Design the bracket that joins an engine's flywheel housing to a rubber mount beside it. There is one on each side, and the same piece must fit both.

Datum: the mount's centre and its top.
- The mount is 100 mm in diameter, with an M16 thread in its top.
- The housing has an upright pad 105 mm inboard. It is 160 mm wide and begins 35 mm above the mount's top.
- The pad has four M16 threads, 84 mm apart along the engine and 85 mm apart in height. The lower pair is 72.5 mm above the mount's top.
- Two 10 mm gussets will brace the bracket, centred 70 mm to each side of its middle.
- A frame rail stands 80 mm outboard. The engine rocks by up to 8 mm.
- Load: 6.9 kN upward from the mount, plus shocks on rough ground.
- Outdoors, beside a hot engine.
- 300 a year.

An upright face and a level one, 105 mm apart, call for an angle. It is laser cut from 12 mm S235 plate and folded once, 170 mm wide, with a 190 mm upright and a 160 mm foot.

- **Strength:** without gussets the upright would bend at 6,900 x 99 / 3,240 mm3 = 211 MPa across its lower holes. That leaves too little for shocks, so the gussets are needed.
- **Width:** 170 mm leaves 10 mm outside each gusset for a weld. Inside, the bolt heads have 23 mm from their centres to the gussets.
- **Fold:** its inside radius is 24 mm. It ends 36 mm above the mount, so the lower bolt heads at 72.5 mm sit on flat metal.
- **Foot:** it covers the whole mount and ends 25 mm from the rail, more than the engine rocks.
- **Both sides:** the five 17.5 mm holes are symmetric about the middle, so one piece turned round fits left and right.

The model, in OpenSCAD:

```openscad
// Rear bracket.

$fn = 96;
eps = 0.01;

CLEAR_16 = 17.5;  // clearance hole for M16
MOUNT_Y = 490;
FOOT_REACH = 545;
BRACKET_W = 170;
BRACKET_H = 190;
BRACKET_T = 12;
BRACKET_HOLES = [84, 85];
BRACKET_HOLES_Z = 115;  // middle of the bolt pattern above the foot's underside
HOUSING_PAD_Y = 385;

heel = HOUSING_PAD_Y - MOUNT_Y;
toe = FOOT_REACH - MOUNT_Y;
bend_radius = 2 * BRACKET_T;  // inside

function arc(centre, r, start, end, steps = $fn / 4) =
    [for (k = [0 : steps])
        let (a = start + (end - start) * k / steps)
        centre + r * [cos(a), sin(a)]];

// The section of the folded sheet, in (y, z).
module folded() {
    outside = bend_radius + BRACKET_T;
    centre = [heel + outside, outside];
    polygon(concat(
        [[heel, BRACKET_H]],
        arc(centre, outside, 180, 270),
        [[toe, 0], [toe, BRACKET_T]],
        arc(centre, bend_radius, 270, 180),
        [[heel + BRACKET_T, BRACKET_H]]
    ));
}

// A drill through the sheet, up from its underside.
module hole(d) {
    translate([0, 0, -eps])
        cylinder(d = d, h = BRACKET_T + 2 * eps);
}

difference() {
    rotate([90, 0, 90])
        linear_extrude(height = BRACKET_W, center = true)
            folded();

    // foot
    hole(CLEAR_16);

    // bracket bolts
    for (x = [-1, 1] * BRACKET_HOLES[0] / 2, z = [-1, 1] * BRACKET_HOLES[1] / 2)
        translate([x, heel, BRACKET_HOLES_Z + z])
            rotate([-90, 0, 0])
                hole(CLEAR_16);
}
```
